- Sits at each end of a coil spring in a robot's wheel suspension and keeps the spring off the rod inside it.
- Datum: the rod's axis, and the flat face on which the seat stands.
- Rod: 12 mm, hardened and ground; at the lower end it moves through the seat by 16 mm each way.
- Spring: 26 mm outside, wire 2.5 mm, force 60 N at rest and 100 N fully pressed.
- Lower face: an aluminium block 30 mm wide. In it a ball bushing, 21 mm outside, lies in an open bore 0.2 mm below the face, and nothing else keeps it from rising.
- Upper face: a plain aluminium plate.
- Runs dry, for years, and should not squeak.
- 16,000 a year.

Acetal slides dry on ground steel and is quiet against the coil, and at this size it is turned quickly from rod, drilled and parted off. The load is small: 100 N on the ring under the spring, 185 mm², is 0.5 MPa.

The flange is 26 mm across, like the spring, and 2 mm thick. Its 12.5 mm bore clears the rod by 0.25 mm all round. So at the lower end it covers most of the ball bushing and keeps it down in its bore, which saves a retaining ring.

A spigot of 20.5 mm enters the spring's 21 mm inside and centres it. It is 8 mm high in all, enough to hold the first coils. A 2 mm chamfer on its rim leads the spring on during assembly and lets the moving coils pass without catching. The same piece fits both ends.

CAD program (OpenSCAD, mm):

```openscad
// Spring seat.

$fn = 96;

BUSHING = [12, 21, 57];
// 2.5 N/mm, 60 N as fitted: two and 36 N unsprung put 155 N on each tyre
SPRING_WIRE = 2.5;
SPRING_OUTER = 26;
SPRING_SEAT = [2, 8];

flange = SPRING_SEAT[0];
high = SPRING_SEAT[1];
rim = SPRING_OUTER / 2;
bore = BUSHING[0] / 2 + 0.25;
spigot = rim - SPRING_WIRE - 0.25;
size = 2;  // chamfer on the spigot

module seat_section() {
    polygon([
        [bore, 0],
        [rim, 0],
        [rim, flange],
        [spigot, flange],
        [spigot, high - size],
        [spigot - size, high],
        [bore, high]
    ]);
}

rotate_extrude() seat_section();
```
